- Identifies a small air gripper on the machine.
- It goes on one wide face of the anodised aluminium body, in a shallow band along the centre line.
- Band: flat floor 6.0 mm wide, 0.2 mm below the face, running the body's full length of 35.5 mm.
- Datum: the body's rear edge, which has a 0.2 mm chamfer. Mounting screws pass 6 mm either side of the centre line, 25.5 mm from that edge.
- A bracket may lie flat on this face, so the label must not stand above it.
- Oil film, wiping, up to 60 °C.
- 12,000 a year.

Polyester film stands oil, wiping and 60 °C, and comes with its adhesive on the back. It is cut on a steel-rule die. A blank film wouldn't identify anything, so the gripper's type is printed on it before it is cut, in black letters 2 mm high along its length. The print is thermal transfer with a resin ribbon, which stands oil and wiping.

The film is 0.1 mm thick, so it lies 0.1 mm below the face and a bracket can't rub on it. At 5 mm wide it leaves 0.5 mm of the floor free on each side, enough to place it without climbing the band's flanks.

The length is 18 mm. Set close to the rear edge, it ends well before the mounting screws. The corners are rounded to 0.6 mm, because sharp corners lift first when the body is wiped.

The part in build123d (millimetres):

```python
"""Label. Origin: middle of its adhesive side, 10.4 mm from the body's rear edge, which lies toward +Y."""

from build123d import *

LABEL_W = 5
LABEL_L = 18
LABEL_T = 0.1
LABEL_R = 0.6

# The gripper's type is printed on the film before it is cut; the ink is too thin to draw.
with BuildPart() as label:
    with BuildSketch():
        RectangleRounded(LABEL_W, LABEL_L, LABEL_R)
    extrude(amount=LABEL_T)

result = label.part
```
